- It closes the assembly opening in the thigh of a toy cat and looks like a joint.
- Datum: a point on the hip axis, 42.9 mm from the cat's mid-plane. The cap's own axis passes through it and tilts 18 degrees upward.
- The opening is a cone round that axis, about 19 mm across at the datum and narrowing inward at 20 degrees a side. A nose in it points down and slightly forward.
- Thigh skin, distance from the mid-plane: 36 mm at 13.7 mm above the hip axis, 41 at 5 above, 44.3 at 5 below, 45.6 at 15 below. It also curves away to front and back: at 5 below, it is down to 34 mm at 22.2 mm in front of the hip axis and 14.7 mm behind it.
- Behind it, on the hip axis, a screw head ends 38.5 mm from the mid-plane, and the cup round it, 14 mm across, ends at 37.6 mm.
- A white disc, 13.2 mm across and 1.2 mm thick, with a slot of 8.15 by 2.35 mm, is glued into its face.
- A child must not get it off; drops from 850 mm.
- 100,000 a year.

A round cap on a curved thigh can go on at any angle, and only one fits. So the cap has a conical plug with a matching nose, which centres it and sets its angle in one push. Glue then holds it for good.

The visible ring is 23.4 mm across and covers the opening's edge by 2 to 3 mm, and by about 1.4 mm at the nose. It follows the skin with 0.05 mm for glue, is 1.3 mm thick, and has its outer edge rounded by 0.7 mm, which gives fingernails little to grip. The plug goes only about 2 mm under the skin, which keeps it clear of the screw head and, by about 0.9 mm, of the cup.

A seat of 13.35 mm takes the disc. A bar of 8 by 2.2 mm rises through the disc's slot and stands 1.1 mm above it, so the disc can't turn and the joint gets its mark in a second colour without paint. The part is moulded in ABS, with a parting that follows the curve of the leg.

CAD program (build123d, mm):

```python
"""Left hip cap. The origin is the datum; z runs outward along the cap's tilted axis, x to the cat's rear, y up the thigh."""

import math
from bisect import bisect
from functools import cache
from itertools import accumulate
from build123d import *

DRAFT = 0.7
SEAM_GAP = 0.05  # between glued faces
SHOULDER, HIP = (-2, 63.5), (44, 52)
SPLAY, FORE_X, HIND_X = 6, 34, 33.5  # each leg is two shells; their seam runs down its front and back
FORE = [(13.3, 32.6, 32.6, 0.5, 0.5, 0.04, 0.04), (10.5, 29.5, 37.6, -7.8, 8.8, 0.05, 0.05), (3, 28.7, 41, -13, 13.4, 0.07, 0.07),
        (-7, 28.8, 42.5, -13.2, 11.3, 0.06, 0.07), (-17, 29.8, 42.6, -12.8, 5, 0.04, 0.05), (-27, 30.4, 43.3, -15.3, 1.2, 0.04, 0.04),
        (-37, 30, 45.7, -19, -0.4, 0.04, 0.04), (-46, 29.2, 48.6, -23.4, 0, 0.05, 0.04), (-53, 28.4, 51.3, -27.2, 1, 0.06, 0.06),
        (-58, 28.2, 52.2, -27.8, 2, 0.07, 0.07), (-64, 28.9, 51.8, -26.2, 2.8, 0.08, 0.08)]
HIND = [(17.6, 31.6, 31.6, -3.5, -3.5, 0.03, 0.03), (13.7, 28.2, 36, -13.8, 7, 0.04, 0.03), (5, 27.5, 41, -20.2, 13, 0.06, 0.04),
        (-5, 27.4, 44.3, -22.2, 14.7, 0.06, 0.04), (-15, 27.6, 45.6, -17.3, 13.2, 0.05, 0.04), (-23.5, 28.2, 44.8, -8.8, 10.8, 0.04, 0.03),
        (-29.5, 29, 44, -5.4, 9.3, 0.03, 0.03), (-35.5, 28.6, 46.5, -10.2, 8.8, 0.03, 0.03), (-42, 28, 48.6, -15, 9.6, 0.04, 0.04),
        (-47, 28, 48.9, -15.8, 9.9, 0.05, 0.05), (-53, 28.9, 47.3, -14, 9, 0.06, 0.06)]
LEGS = {"fore": dict(rows=FORE, x=FORE_X, hub=SHOULDER, sole=(-9, -62.1), sole_tilt=6, band=(5, 12), tread=-1,
                     screws=[(-17.5, -52.3), (-3.5, -55.1), (-2, -13.4)], barrel=21, guide=15,
                     cap_d=20.8, cap_x=41.6, cap_tilt=12, bar=-8, cap_tail=(-6.3, -18.6)),
        "hind": dict(rows=HIND, x=HIND_X, hub=HIP, sole=(-5, -48.7), sole_tilt=0, band=(4, 20), tread=1,
                     screws=[(-9, -40.8), (3.6, -41.5), (-11.5, -6)], barrel=19, guide=11.5,
                     cap_d=23.4, cap_x=42.9, cap_tilt=18, bar=25, cap_tail=None)}
CAP_LAYER, CAP_DISC, CAP_BAR = (SEAM_GAP, 1.35), 13.2, (8, 2.2)
CAP_SEAT, CAP_KEY = (7.3, -6), (-2.4, -7)  # radius and height of the cone's small end; the nose that keys it


def slope(degrees):
    return math.tan(math.radians(degrees))


def polar(centre, radius, degrees):
    return centre[0] + radius * math.cos(math.radians(degrees)), centre[1] + radius * math.sin(math.radians(degrees))


def heading(a, b):
    return math.degrees(math.atan2(b[1] - a[1], b[0] - a[0]))


def eased(values, level=(False, False)):
    """A cubic curve through the values, as a function of their number. A level end has no slope."""
    m = [0.0] * len(values)
    for _ in range(25):
        m[0] = 0 if level[0] else (3 * (values[1] - values[0]) - m[1]) / 2
        for i in range(1, len(m) - 1):
            m[i] = (3 * (values[i + 1] - values[i - 1]) - m[i - 1] - m[i + 1]) / 4
        m[-1] = 0 if level[1] else (3 * (values[-1] - values[-2]) - m[-2]) / 2

    def at(place):
        i = min(int(place), len(m) - 2)
        t = place - i
        return (1 + 2 * t) * (1 - t) ** 2 * values[i] + t * (1 - t) ** 2 * m[i] + t * t * (3 - 2 * t) * values[i + 1] + t * t * (t - 1) * m[i + 1]
    return at


def belt(circles, grow=0.0):
    """Outline maker: a band drawn tight round circles (centre, radius), listed anticlockwise."""
    def make(more, z):
        ways = [heading(a, b) - math.degrees(math.acos((ra - rb) / math.dist(a, b))) for (a, ra), (b, rb) in zip(circles, circles[1:] + circles[:1])]
        edges = []
        for i, (centre, radius) in enumerate(circles):
            after, r = circles[(i + 1) % len(circles)], radius + grow + more
            start, end = ways[i - 1], ways[i - 1] + (ways[i] - ways[i - 1]) % 360
            edges.append(Edge.make_three_point_arc(*(Vector(*polar(centre, r, a), z) for a in (start, (start + end) / 2, end))))
            edges.append(Edge.make_line((*polar(centre, r, end), z), (*polar(after[0], after[1] + grow + more, end), z)))
        return Wire(edges)
    return make


def prism(outline, tip, root, plane=Plane.XY, draft=DRAFT):
    """The outline at height tip, growing by the draft toward root."""
    first = outline(0, tip)
    if not draft:
        return Solid.extrude(Face(first), (0, 0, root - tip)).moved(plane.location)
    return Solid.make_loft([first, outline(abs(root - tip) * slope(draft), root)], ruled=True).moved(plane.location)


def peg(at, tip, root, d, plane=Plane.XY, draft=DRAFT):
    """A round peg or hole of diameter d at height tip, growing by the draft toward root."""
    length, base = abs(root - tip), Plane(origin=(*at, tip), x_dir=(1, 0, 0), z_dir=(0, 0, root - tip))
    return (Solid.make_cone(d / 2, d / 2 + length * slope(draft), length,
                            base) if draft else Solid.make_cylinder(d / 2, length, base)).moved(plane.location)


def bore(at, start, end, d, plane=Plane.XY):
    return peg(at, start, end, d, plane, 0)


def raised(faces, start, end, plane=Plane.XY):
    """Flat shapes, joined and drawn straight out from height start to end."""
    return Compound([Solid.extrude(f.moved(Pos(0, 0, start)), (0, 0, end - start)).moved(plane.location) for f in (Sketch() + faces).faces()])


def one(shape):
    """The solids of a result, as one shape."""
    return Compound([s for part in (shape if isinstance(shape, list) else [shape]) for s in part.solids()])


def common(a, b):
    return one(a.intersect(b))


def less(a, *tools):
    return one(a.cut(*tools))


def sections(rows, ends, seam, points=32):
    """Rings of points through rows (s, u0, u, u1, v0, v, v1, fullness on the v0 side and on the v1 side); an end marked True closes to a dome."""
    middles = [eased([r[k] for r in rows], ends) for k in (0, 2, 5, 7, 8)]
    reaches = [eased([abs(r[k] - r[mid]) for r in rows]) for k, mid in ((1, 2), (3, 2), (4, 5), (6, 5))]
    first, last, count = 0.14 * ends[0], len(rows) - 1 - 0.14 * ends[1], 2 * len(rows)
    rings = []
    for i in range(count):
        s, u, v, k0, k1, u0, u1, v0, v1 = (f(first + (last - first) * i / (count - 1)) for f in middles + reaches)
        fine = []
        for j in range(361):
            c, n = math.cos(a := math.radians(seam + j)), math.sin(a)
            full = 1 + (k1 if n > 0 else k0) * (2 * c * n) ** 2
            fine.append((u + (u1 if c > 0 else u0) * c * full, v + (v1 if n > 0 else v0) * n * full))
        run = [0, *accumulate(math.dist(a, b) for a, b in zip(fine, fine[1:]))]
        spots = [(bisect(run, d := run[-1] * j / points) - 1, d) for j in range(points)]
        rings.append([(s, *(a + (b - a) * (d - run[j]) / (run[j + 1] - run[j]) for a, b in zip(fine[j], fine[j + 1]))) for j, d in spots])
    return rings


def lofted(rings, ends, offset):
    """The solid through rings of points, with its skin moved outward by offset."""
    rings, n = [[Vector(p) for p in ring] for ring in rings], len(rings[0])
    across = lambda ring: ring[n // 2:] + ring[:n // 2]
    padded = [across(rings[0]) if ends[0] else rings[0], *rings, across(rings[-1]) if ends[1] else rings[-1]]
    middle = lambda ring: sum(ring, Vector()) / n

    def normal(i, j):
        before, ring, after = padded[i:i + 3]
        way = (after[j] - ring[j]).normalized() if after is not ring else Vector()
        way += (ring[j] - before[j]).normalized() if before is not ring else Vector()
        return way.cross(ring[(j + 1) % n] - ring[j - 1]).normalized()

    waist = len(rings) // 2
    outward = math.copysign(offset, normal(waist, 0).dot(rings[waist][0] - middle(rings[waist])) * offset)
    moved = [[p + normal(i, j) * outward for j, p in enumerate(ring)] for i, ring in enumerate(rings)]
    for i in (0, -1):
        flat = (rings[i][0] - rings[i][n // 2]).cross(rings[i][n // 4] - rings[i][-n // 4]).normalized()
        moved[i] = [p - flat * (p - middle(moved[i])).dot(flat) for p in moved[i]]
    return Solid.make_loft([Wire([Edge.make_spline(ring, periodic=True, parameters=list(range(n + 1)))]) for ring in moved])


def leg_seam(kind, z):
    """Where the two shells of a leg meet: x at height z."""
    return LEGS[kind]["x"] - z * slope(SPLAY)


@cache
def leg(kind, offset=0.0, outer=True):
    rows = [(z, front, (front + back) / 2, back, x0, x0 if x0 == x1 else leg_seam(kind, z), x1, k0, k1)
            for z, x0, x1, front, back, k0, k1 in LEGS[kind]["rows"]]
    return lofted([[(x, y, z) for z, y, x in ring] for ring in sections(rows, (True, False), -90 if outer else 90, 24)], (True, False), offset)


def layer(skin, heights, outline):
    """What lies between two heights over a skin, inside an outline."""
    return less(common(skin(heights[1]), outline), skin(heights[0]))


def cap_seat(kind, grow=0.0):
    """The keyed cone by which a cap sits in its leg, in the cap's frame. It is wider than the cap leans, so that both moulds draw."""
    return prism(belt([((0, 0), CAP_SEAT[0]), (CAP_KEY, 1)], grow), CAP_SEAT[1], 2, draft=LEGS[kind]["cap_tilt"] + 2)


def cap_place(kind, side=1):
    return Plane(origin=(side * LEGS[kind]["cap_x"], 0, 0), x_dir=(0, side, 0), z_dir=(side, 0, slope(LEGS[kind]["cap_tilt"]))).location


def under_cap(kind, offset):
    return leg(kind, offset).moved(cap_place(kind).inverse())


DISC_Z = (-0.85, 0.35)


@cache
def cap(kind):
    size = LEGS[kind]
    with BuildSketch() as outline:
        Circle(size["cap_d"] / 2)
        if size["cap_tail"]:
            add(Face(belt([((0, 0), 3.9), (size["cap_tail"], 1.6)])(0, 0)))
            fillet(outline.vertices().filter_by(lambda v: abs(math.hypot(v.X, v.Y) - size["cap_d"] / 2) < 0.01 and v.Y < -5), 3)
    with BuildPart() as ring:
        add(layer(lambda offset: under_cap(kind, offset), CAP_LAYER, raised(outline.faces(), -8, 5)))
        fillet(ring.faces().filter_by(GeomType.BSPLINE).sort_by(Axis.Z)[-1].edges(), 0.7)
        add(layer(lambda offset: under_cap(kind, offset), (-1.2, 0.4), cap_seat(kind)))
        add(common(bore((0, 0), DISC_Z[0] - 1.2, 3, CAP_DISC + 2.3), under_cap(kind, 0.6)))
        add(bore((0, 0), DISC_Z[0] - SEAM_GAP, 5, CAP_DISC + 0.15), mode=Mode.SUBTRACT)
        with BuildSketch(Plane.XY.offset(DISC_Z[0] - 0.5)):
            SlotOverall(*CAP_BAR, rotation=size["bar"])
        extrude(amount=2.8)
        fillet(ring.faces().filter_by(Plane.XY).sort_by(Axis.Z)[-1].edges(), 0.6)
    return ring.part


result = cap('hind')
```
